Turning this shaft tunes a vacuum capacitor. Datum: its free outer end, z = 0, positive inward.

- Quarter-inch (6.35 mm) knobs and couplings need 9 mm of free shaft.
- Thrust bearing: 6.35 mm bore, between z = 12.05 and 17. The shaft is pulled inward by 47 to 68 N and must hang on the bearing's outer face.
- Housing: 6.37 mm journal from z = 17 to 21.5. A forced shaft may bear on its inner face, but must run clear in normal use.
- Bronze nut: 1/4-20 UNC right-hand thread from z = 41.6 to 50.1 at the inner end of travel. It moves 11.43 mm outward, and its outer face, at z = 34.6 to begin with, must then meet a stop on this shaft.
- Room inside: 17.8 mm diameter.
- Misuse: 50 N sideways at the free end; 1 N m against either stop.
- Greased, indoor air; 1,500 a year.

A plain steel shaft does this, so I turn it from C45 and blacken it against rust. The outer part is 6.33 mm across, which fits couplings and journal alike.

The pull is steady and inward, so an E-clip outside the bearing is enough to hold the shaft. Its groove is 5 mm at the bottom and leaves 11.3 mm free for a knob. Under 50 N at the end the groove sees 50 × 12.1 / 12.3 = 49 MPa.

An 11.5 mm shoulder serves both stops. Its outer face sits at z = 21.7, 0.2 mm clear of the housing, and touches only when forced. Its inner face, at z = 23.17, meets the nut after 11.43 mm.

Behind it a relief 4.7 mm across and 2.5 mm long lets the threading tool run out. It sees at most 50 × 21.5 / 10.2 = 105 MPa. The thread goes on to z = 50.1, level with the nut's inner end.

The model, in build123d:

```python
"""Lead screw. The air load draws its clip against the thrust bearing, so the shoulder runs clear of the housing."""

from build123d import *

SHAFT_END = -34.6
NUT_AT = 0
BEARING_AT = -17.6
PLAY = 0.04
END_EDGE = 0.8
WALL_T = 4.5
SHAFT_D, TURNS = 6.35, 9
PITCH, SHAFT_RELIEF = 25.4 / 20, (4.7, 2.5)  # 1/4-20 UNC, right-handed
SHOULDER_D, END_FLOAT = 11.5, 0.2  # the float lies between the housing's inner face and the shoulder
NUT_H = 15.5
BEARING_H = 4.95
CLIP_BORE = 5
CLIP_T = 0.7
GROOVE_W = 0.75
STROKE = PITCH * TURNS
RING_AT = BEARING_AT - BEARING_H
SHOULDER_AT, STOP_AT = BEARING_AT + WALL_T + END_FLOAT - SHAFT_END, NUT_AT - STROKE - SHAFT_END
SHAFT_L, GROOVE_AT = NUT_AT + NUT_H - SHAFT_END, RING_AT - CLIP_T - SHAFT_END


def barrel(d, z0, z1, mode=Mode.ADD):
    with Locations((0, 0, (z0 + z1) / 2)):
        Cylinder(d / 2, z1 - z0, mode=mode)


def rims(part, *places):
    """The circular edges at these (diameter, z)."""
    return [e for e in part.edges().filter_by(GeomType.CIRCLE) for d, z in places
            if abs(2 * e.radius - d) < 0.1 and abs(e.arc_center.Z - z) < 0.01]


with BuildPart() as p:
    barrel(SHAFT_D - PLAY / 2, 0, SHOULDER_AT)  # takes a 1/4 inch coupling or knob
    barrel(SHOULDER_D, GROOVE_AT, GROOVE_AT + GROOVE_W, Mode.SUBTRACT)
    barrel(CLIP_BORE, GROOVE_AT, GROOVE_AT + GROOVE_W)
    barrel(SHOULDER_D, SHOULDER_AT, STOP_AT)
    barrel(SHAFT_RELIEF[0], STOP_AT, STOP_AT + SHAFT_RELIEF[1])
    barrel(SHAFT_D, STOP_AT + SHAFT_RELIEF[1], SHAFT_L)
    chamfer(rims(p, (SHAFT_D, 0), (SHAFT_D, SHAFT_L)), END_EDGE)

result = p.part
```
